To release a cart's travel brake by hand, a wire is pulled through a sheath, and the sheath's end needs something fixed to push against: this piece, of which 20 are made a year. The wire's line is the datum; it runs level and square to the front face of a hollow steel beam whose lower edge is 204 mm above it, whose top is 344 mm above it and whose corners are rounded to a 12 mm radius, and the sheath ends in an adjuster with an M10 stud 25 mm long and a lock nut. A gearbox plate passes 33 mm to one side of that line just under the beam, and the push is taken as 500 N, along the wire and away from the beam's face.

The beam is above the wire, so the simplest stop is a flat tongue that hangs from its front face. I cut it from 12 mm S355 plate.

The gearbox plate limits the width. At 50 wide, the tongue is 25 to each side of the wire and passes that plate with 8 to spare. Its lower end is a half round about the adjuster's hole.

The top ends 304 above the wire, and the beam's face is flat from 216 up, above its rounded corner, so 88 of the tongue lies on the beam for welding. Below that it is a cantilever: 500 N x 216 mm on 50 x 12 makes 90 MPa, and the end gives by about 1.1 mm. That comes only under load, so the adjuster can't take it up, and each pull loses it from the lever's stroke. Thinner plate would give more and waste more of the stroke.

The hole is tapped M10 through the full 12, which lets the stud set the wire's slack before the lock nut holds it.

CAD program (build123d, mm):

```python
"""Cable stop. Hangs from the front drive beam and holds a sheath's end in line with the brake's lever.
Drawn lying flat: the wire's line is the z axis, and y points up toward the beam."""

import math
from build123d import *

THIN = 10
PLATE = 12
FRAME_TOP = 775
WEB_TOP = FRAME_TOP - THIN
WHEEL_D = 600
FLANGE_H = 25
AXLE_Z = WHEEL_D / 2 + FLANGE_H
BRAKE_TURN = 20
PULL_R = 280
CABLE_STOP = 50
CABLE_STOP_TOP = WEB_TOP - 40
PULL_Z = AXLE_Z + PULL_R * math.sin(math.radians(BRAKE_TURN))
STANDING = (Align.CENTER, Align.MIN)


def holes(points, d):
    with Locations(*points):
        Circle(d / 2, mode=Mode.SUBTRACT)


with BuildPart() as stop:
    with BuildSketch():
        Circle(CABLE_STOP / 2)
        Rectangle(CABLE_STOP, CABLE_STOP_TOP - PULL_Z, align=STANDING)
        holes([(0, 0)], 10)
    extrude(amount=PLATE)

result = stop.part
```
